A motor on a sliding plate tensions a robot's lift belt. An M3 bolt pulls the plate; this bracket is what the bolt pulls against. Origin: the motor's axis on the arm's rim; x points away from the belt.

- The plate's upright tab has its outer face at x 38, moving out to 40. The bolt's axis is 10 above the rim, at y 0.
- A lock nut, 2.4 thick, sits on the bolt between tab and bracket.
- Two M4 threads in the rim: x 54.5, y ±39. Between them the rim is open.
- A second motor's plate can come up to x 64.
- Pull: up to 180 N, held for years.
- Fitted after the motor is in place, from above.
- 1,000 a year.

The pull acts 10 mm above the rim, but the only footholds are 78 mm apart with a gap between them. So the bracket is a strip from thread to thread with an upright in its middle. It is laser cut from 2 mm S235 and bent once.

The upright's front face stands at x 43. With the plate fully out, 3 mm remain, enough for the 2.4 mm lock nut. The strip ends at x 60, 4 mm short of the second plate.

The upright is 24 mm wide and 18 high. A pull of 180 N, 9 mm above the middle of the sheet, makes 1,620 N mm at the bend. The section modulus there is 24 x 2² / 6 = 16 mm³, so the stress is about 100 MPa, under half of yield.

The bolt passes a plain 3.4 mm hole and the two fixing screws 4.5 mm holes, so everything lines up without force.

CAD program (OpenSCAD, mm):

```openscad
// Tension bracket. x = 0 is the upright's front face, 43 from the motor's axis; z = 0 is the rim.

$fn = 96;
eps = 0.01;

CLEAR = [[3, 3.4], [4, 4.5], [5, 5.5], [6, 6.6]];
SHEET = 2;
BOSS_Y = 39;
PLATE_HALF = 46;
TAB_HALF = 12;
TAB_H = 18;
PULL_Z = 10;
PULL_SCREW = 3;
ANCHOR_FOOT = 17;
ANCHOR_SCREW = 11.5;

t = SHEET;

function arc(centre, r, from, to, steps = 24) =
    [for (i = [0:steps])
        let (a = from + (to - from) * i / steps)
        centre + r * [cos(a), sin(a)]];

// Sheet bent from the foot up into the tab, at an inside radius of one thickness.
module bent(foot, height, t, half) {
    rotate([90, 0, 0])
        linear_extrude(height = 2 * half, center = true)
            polygon(concat(
                [[foot, 0], [foot, t]],
                arc([2 * t, 2 * t], t, 270, 180),
                [[t, height], [0, height]],
                arc([2 * t, 2 * t], 2 * t, 180, 270)
            ));
}

module plate() {
    linear_extrude(height = t)
        difference() {
            translate([2 * t, -PLATE_HALF])
                offset(r = 2) offset(delta = -2)
                    square([ANCHOR_FOOT - 2 * t, 2 * PLATE_HALF]);
            for (y = [-BOSS_Y, BOSS_Y])
                translate([ANCHOR_SCREW, y])
                    circle(d = lookup(4, CLEAR));
        }
}

difference() {
    union() {
        plate();
        bent(ANCHOR_FOOT, TAB_H, t, TAB_HALF);
    }
    translate([-eps, 0, PULL_Z])
        rotate([0, 90, 0])
            cylinder(d = lookup(PULL_SCREW, CLEAR), h = t + 2 * eps);
}
```
